- Side cheek of a spool that stores 50 m of 8 mm antenna wire on a space probe; two on each of four spools, so 8 a year.
- Spool core: 78 mm across and 120 mm wide, with a 17.5 mm hub at each end and three M3 threads on radius 32.
- The full winding reaches radius 103.
- A fixed side plate stands 6 mm from the core's end face. The M3 button heads, 1.65 mm high, must clear it.
- A spring-loaded ceramic ball rubs on the cheek at radius 41, as a drag brake.
- Wire wound in under tension wedges between the turns and pushes the cheek outward with about 750 N.

The push of the winding sets the thickness. It pushes the cheek away from the core, so only the screws on radius 32 hold it. Taken at a mean radius of 71 mm, 750 N bends the sheet there with 145 N mm for each millimetre of the screws' circle. In 3 mm that is about 97 MPa, with more beside the screws. In 2 mm it would be 218 MPa before any peaks, past the 190 MPa or so at which 5052-H32 yields.

At 3 mm the cheek and its screw heads leave 1.35 mm to the side plate. I make it a flat disc, cut by laser and then deburred on both faces, because the winding presses its soft jacket against the edges of the holes.

Its radius is 114 mm, 11 mm beyond the full winding, so that a loose top turn stays on. Eight holes of 36 mm on radius 66 lighten it and leave webs of 14.5 mm. They begin at radius 48, so the brake's ball at 41 runs on unbroken metal, close to the core where the cheek hardly moves. The 17.7 mm bore centres it on the hub.

CAD program (CadQuery, mm):

```python
"""Spool flange."""

import cadquery as cq

CLEAR = {2.5: 2.9, 3: 3.4, 4: 4.5, 5: 5.5, 6: 6.6, 8: 9}
FLANGE_R = 114
SHOULDER_R = 8.75
SPOOL_FLANGE_T, SPOOL_SCREW_R = {"wire": 3, "axial": 2}, {"wire": 32, "axial": 25}
FLANGE_HOLES = (8, 66, 36)

count, radius, d = FLANGE_HOLES
flange = (
    cq.Workplane("XY")
    .circle(FLANGE_R)
    .circle(SHOULDER_R + 0.1)
    .polarArray(SPOOL_SCREW_R["wire"], 0, 360, 3)
    .circle(CLEAR[3] / 2)
    .polarArray(radius, 0, 360, count)
    .circle(d / 2)
    .extrude(SPOOL_FLANGE_T["wire"])
)

result = flange
```
